This piece closes the back of a flat wrist motor and carries its rotor. One design must serve four places, eight pieces a year. Datum is the face where it meets the stator ring; plus is into the motor.

- Stator ring: 77 mm outside, 57 bore, twelve M3 on a 67 circle. A slot for the leads, 7 wide, cuts through its wall from 0 to +4.5, midway between two screws.
- Rotor: two bearings, 17 by 26 by 5, side by side from +3.5 to +13.5. They must resist 150 N of thrust.
- Winding: starts at +1.0, between radii 22.5 and 28.
- Encoder head: at radius 16 to 22, on your floor. Its 1.2 mm lead must get out past the winding.
- In one place, two 14 mm bearings sit inside your piece from −1.5 to +8.5.
- In another, your back at −2.5 clamps the outer ring of a 40 by 51 bearing. A turning flange of 21.5 radius stands 0.6 proud of that bearing, and its 13 mm shaft passes through your bore.
- In both of these places, the part behind you centres on your rim with a 77.05 bore, 2 deep.

Dry air.

The motor's length is nearly used up, so every layer here is thin. I turn the post from 7075-T6, then drill and groove it.

The flange is 77 across and 2.5 thick, with countersinks for the twelve M3 screws. A 56.95 mm pilot, 0.8 high, centres it in the stator ring, so rotor and stator share one piece for their alignment.

The post is 16.96 mm across for bonded bearings. Bonding avoids press stress in its 1.46 mm wall. Over 534 mm² of bond, 150 N is 0.3 MPa. A 19.6 mm step touches only the inner ring. The 14.04 mm bore takes the small bearings, also bonded.

The winding clears the floor by only 0.2 mm. The encoder's lead therefore lies in a groove 3.4 wide and 1.4 deep.

A recess in the back, 46.4 across and 1 deep, clears the turning flange by 0.4. The rim outside it clamps the outer ring alone.

CAD program (FreeCAD, mm):

```python
"""Rotor post. The datum face, where it meets the stator ring, lies at z = -30; +z points into the motor."""

import math
import FreeCAD as App
import Part
from FreeCAD import Vector

EDGE = 0.5  # lead-in on turned edges
FIT = 0.025  # radial play of a pilot, taken off the spigot
BOND = 0.02  # radial gap of a bonded seat
CLEARANCE = {3: 3.4, 4: 4.5, 5: 5.5, 6: 6.6, 8: 9, 10: 11}
SUNK_HEAD = 2.24  # countersunk heads, times the thread
FLAT_RING_PCD = 67
FLAT_RING_SCREWS = 12  # M3, through the flange and the stator ring
FLAT_CASE_R = 38.5
FLAT_STATOR_R = 30
FLAT_STACK = (-27, -17)
FLAT_BACK = (-32.5, -30)
POST_BEARING = (17, 26, 5)  # 6803 C3. Both rings are bonded: they hold the rotor against its thrust
POST_RECESS = (23.2, 1)
LEAD_GROOVE = (3.4, 1.4)
FAST_BEARING = (7, 14, 5)


def outline(points):
    """A closed section in the XZ plane. A third number is a corner's chamfer."""
    spots = [Vector(p[0], 0, p[1]) for p in points]
    path = []
    for k, (point, p) in enumerate(zip(points, spots)):
        if len(point) > 2:
            u = (spots[k - 1] - p).normalize()
            v = (spots[(k + 1) % len(spots)] - p).normalize()
            path += [p + u * point[2], p + v * point[2]]
        else:
            path.append(p)
    return Part.Face(Part.makePolygon(path + path[:1]))


def turn(points):
    """Revolves a half section of (radius, height) points about the z axis."""
    return outline(points).revolve(Vector(0, 0, 0), Vector(0, 0, 1), 360)


def pocket(x, y, z, length, width, radius, depth):
    box = Part.makeBox(length, width, depth, Vector(x - length / 2, y - width / 2, z - depth))
    upright = [e for e in box.Edges if e.BoundBox.ZLength > depth / 2]
    return box.makeFillet(radius, upright)


def polar(radius, angle):
    return (radius * math.cos(math.radians(angle)), radius * math.sin(math.radians(angle)))


def circle_of(pcd, count, z):
    return [Vector(*polar(pcd / 2, 180 / count + 360 * k / count), z) for k in range(count)]


def countersink(places, size, depth):
    """Screw holes going up from the back face, with their heads sunk into it."""
    up = Vector(0, 0, 1)
    tools = []
    for p in places:
        tools.append(Part.makeCylinder(CLEARANCE[size] / 2, depth, p, up))
        tools.append(Part.makeCone(SUNK_HEAD * size / 2, size / 2, (SUNK_HEAD - 1) * size / 2, p, up))
    return tools


MODULE_SCREWS = circle_of(FLAT_RING_PCD, FLAT_RING_SCREWS, FLAT_BACK[0])
POST_FLOOR = FLAT_BACK[1] + 0.8
POST_BORE_R = FAST_BEARING[1] / 2 + BOND
POST_R = POST_BEARING[0] / 2 - BOND
RECESS_Z = FLAT_BACK[0] + POST_RECESS[1]
ROTOR_POST = [(POST_BORE_R, RECESS_Z, 0.6), (POST_RECESS[0], RECESS_Z), (POST_RECESS[0], FLAT_BACK[0]), (FLAT_CASE_R, FLAT_BACK[0], EDGE),
              (FLAT_CASE_R, FLAT_BACK[1], EDGE), (FLAT_STATOR_R - 1.5 - FIT, FLAT_BACK[1]), (FLAT_STATOR_R - 1.5 - FIT, POST_FLOOR, 0.2),
              (9.8, POST_FLOOR), (9.8, FLAT_STACK[0] + 0.5), (POST_R, FLAT_STACK[0] + 0.5), (POST_R, FLAT_STACK[1] + 0.5, 0.3), (POST_BORE_R, FLAT_STACK[1] + 0.5, 0.3)]

post = turn(ROTOR_POST)
for tool in countersink(MODULE_SCREWS, 3, FLAT_BACK[1] - FLAT_BACK[0]):
    post = post.cut(tool)
post = post.cut(pocket(-32, 0, POST_FLOOR, 22, LEAD_GROOVE[0], 1.6, LEAD_GROOVE[1]))  # takes the encoder's lead under the winding

result = post
Part.show(result)
```
